- Guides a small float through the lid of a pressure cooker. The float rises with pressure, seals, and locks the lid.
- Datum: outer skin of the lid; heights along the float's axis.
- Lid: 3 mm thick, 12.2 mm hole.
- Outside: a thin M12 × 1 nut, 6 mm high. A sliding cover passes 7.3 mm above the skin.
- O-ring: 14 × 1.5 silicone, under the lid.
- Float: 8 mm stem; its 9 mm head rests on the housing's top at +6.5. A rubber washer, 14 mm across, closes against the housing's lower face at −8.2.
- Load: 220 N sideways on the raised float, 13 mm above the skin.
- Steam at 117 °C. 200,000 a year.

The float must slide freely yet carry 220 N sideways, so it needs a long guide. The bore is 8.2 mm, 0.2 mm over the stem, and runs the whole 14.7 mm from the lower face to the top.

I turn the housing from 18 mm hexagon bar in aluminium 6061-T6, and cut the lower face in a second set-up, since the float's washer seals on it. The hexagon is 4 mm high and takes a spanner while the nut is tightened.

Above it a 14 mm spigot stands 1.2 mm high and lands on the lid's underside. It centres the 1.5 mm O-ring and limits its squeeze to 0.3 mm, however hard the nut is pulled. The M12 × 1 thread passes the lid and ends at +6.5, half a millimetre above the nut and 0.8 mm below the sliding cover.

The part in CadQuery (millimetres):

```python
"""Float housing."""

import math

import cadquery as cq

sheet = 3
cord = 1.5
spigot_h = 0.8 * cord
housing_thread = 12
housing_af = 18
spigot_d = 14
housing_h = 6.5
housing_flange = 4
housing_bore = 8.2
housing_bottom = -sheet - spigot_h - housing_flange


def turned(*points):
    """A solid about Z from an outline of (radius, height)."""
    return cq.Workplane("XZ").polyline(points).close().revolve(360, (0, 0, 0), (0, 1, 0))


def hexagon(af, height):
    """A hexagon on z = 0 with its corners chamfered at both ends."""
    face, c = af / 2 - 0.1, af / 10
    return (
        cq.Workplane("XY")
        .polygon(6, af / math.cos(math.pi / 6))
        .extrude(height)
        .intersect(turned((0, 0), (face, 0), (face + c, c * 0.6), (face + c, height - c * 0.6), (face, height), (0, height)))
    )


r = housing_thread / 2
housing = (
    hexagon(housing_af, housing_flange)
    .translate((0, 0, housing_bottom))
    .union(turned((0, housing_bottom), (spigot_d / 2, housing_bottom), (spigot_d / 2, -sheet), (r, -sheet),
                  (r, housing_h - 0.7), (r - 0.7, housing_h), (0, housing_h)))  # M12 x 1
    .faces(">Z")
    .workplane(origin=(0, 0, 0))
    .hole(housing_bore)
)

result = housing
```
